- Connects a capacitor's rotor terminal to an earthed shield wall: 1.4 A rms at 13.56 MHz, with as little inductance as practical.
- Datum: M3 tapped hole in the flat top of a brass bar 9.5 mm wide.
- The wall is vertical and parallel to the bar, its face 94.0 mm from the datum.
- The wall has an M3 nut 8.3 mm below the bar's top, directly opposite the datum.
- Another flat strap, 20 mm wide, is clamped on top under the same screw.
- Cover 13 mm above the bar's top.
- 300 a year; dry room air.

Low inductance calls for a short, wide conductor, so the strap goes straight across. At 20 mm wide and 94 mm long it has about 0.0002 × 94 × (ln(188/20.6) + 0.5) = 0.05 µH. It matches the width of the strap that lies on it, and the two overlap by 16 × 20 mm.

The sheet is 0.61 mm copper, laser cut, bent once and silver plated. The current uses only the skin, and this gauge bends easily to take up small errors between bar and wall.

The flat end runs 6 mm past the screw and so covers the bar. At the wall a tab turns down, with its hole 8.3 mm below the bar's top, and ends 6 mm below the hole's centre. Both holes are 3.4 mm, which gives the M3 screws some play.

The model, in CadQuery:

```python
"""Earth strap."""

import cadquery as cq

SHEET = 1.52
WALL_X = 3
CLEAR_M3 = 3.4
LOAD_X = 98.5
SHAFT_Z = 48.5
BUS, BUS_Z = 9.525, 37  # rotor terminal bar
BUS_TOP = SHAFT_Z + BUS_Z + BUS / 2
STRAP_T = 0.61
EARTH_STRAP_W = 20
EARTH_STRAP_Z = 82

reach = LOAD_X - WALL_X - SHEET
drop = BUS_TOP - EARTH_STRAP_Z
width = EARTH_STRAP_W
eye = CLEAR_M3

strap = (
    cq.Workplane("XZ")
    .moveTo(-6, 0)
    .lineTo(reach - 2 * STRAP_T, 0)
    .tangentArcPoint((reach - STRAP_T, -STRAP_T), relative=False)
    .lineTo(reach - STRAP_T, -drop - 6)
    .lineTo(reach, -drop - 6)
    .lineTo(reach, -STRAP_T)
    .tangentArcPoint((reach - 2 * STRAP_T, STRAP_T), relative=False)
    .lineTo(-6, STRAP_T)
    .close()
    .extrude(width / 2, both=True)
)
strap = strap.cut(cq.Workplane("XY").circle(CLEAR_M3 / 2).extrude(STRAP_T))
strap = strap.cut(
    cq.Workplane("YZ", origin=(reach, 0, -drop)).circle(eye / 2).extrude(-STRAP_T)
)

result = strap
```
